A finned air heater at about 80 °C hangs under an aluminium deck that should stay near 40 °C, and this piece keeps the two apart. The heater's plate is 70 × 48 × 4 mm; two M3 screws, 31 mm each side of its centre on the long centreline, pass through it into the deck. Both sit in a duct 52 mm wide inside, where a 32 mm wide lug of the heater leaves through a notch 33 mm wide and 7.5 mm high, in a wall whose outer face is 27 mm from the centre. Air must not escape above the lug, whose thickness leaves at most 3.5 mm for this piece; 800 are needed a year.

What touches both heater and deck should conduct badly, stand 80 °C and not creep under the screws. Phenolic laminate does all three; most cheap thermoplastics would soften and let the screws go slack. The piece is flat, so it is routed from 3 mm sheet; a laser would char the laminate's edges and give off phenol and formaldehyde. A 3 mm cutter passes the window's 2 mm corners, and the 1.5 mm radius that it leaves at each side of the tongue's root ends 0.5 mm short of the duct's wall.

It follows the heater's 70 × 48 mm outline, with a 54 × 42 mm window. That leaves about 1,170 mm² of contact. At 0.3 W/(m K) and 40 K the frame passes 0.3 × 0.00117 / 0.003 × 40 = 4.7 W; a full pad would pass about 14 W. The two screws still bridge the gap and carry some heat past it.

The short sides are 8 mm wide, so that each 3.4 mm screw hole has 2.3 mm of material beside it. The long sides need only 3 mm, as they merely close the gap. A tongue 32 mm wide reaches to the duct's outer face and fills the notch above the lug.

The part in CadQuery (millimetres):

```python
"""Heater frame."""

import cadquery as cq

DUCT = (320, 54, 18)
HEATER = (70, 48, 4)
HEATER_GAP = 3
HEATER_SCREWS = [(x, 0) for x in (-31, 31)]
LOW = (True, True, False)


def heater_plate(t):
    return (
        cq.Workplane("XY")
        .box(HEATER[0], HEATER[1], t, centered=LOW)
        .edges("|Z")
        .fillet(2)
        .faces(">Z")
        .workplane(origin=(0, 0, 0))
        .pushPoints(HEATER_SCREWS)
        .hole(3.4)
    )


tab = cq.Workplane("XY", origin=(0, -DUCT[1] / 4, 0)).box(
    32, DUCT[1] / 2, HEATER_GAP, centered=LOW
)
window = (
    cq.Workplane("XY")
    .box(HEATER[0] - 16, HEATER[1] - 6, HEATER_GAP, centered=LOW)
    .edges("|Z")
    .fillet(2)
)

frame = heater_plate(HEATER_GAP).union(tab).cut(window)

result = frame
```
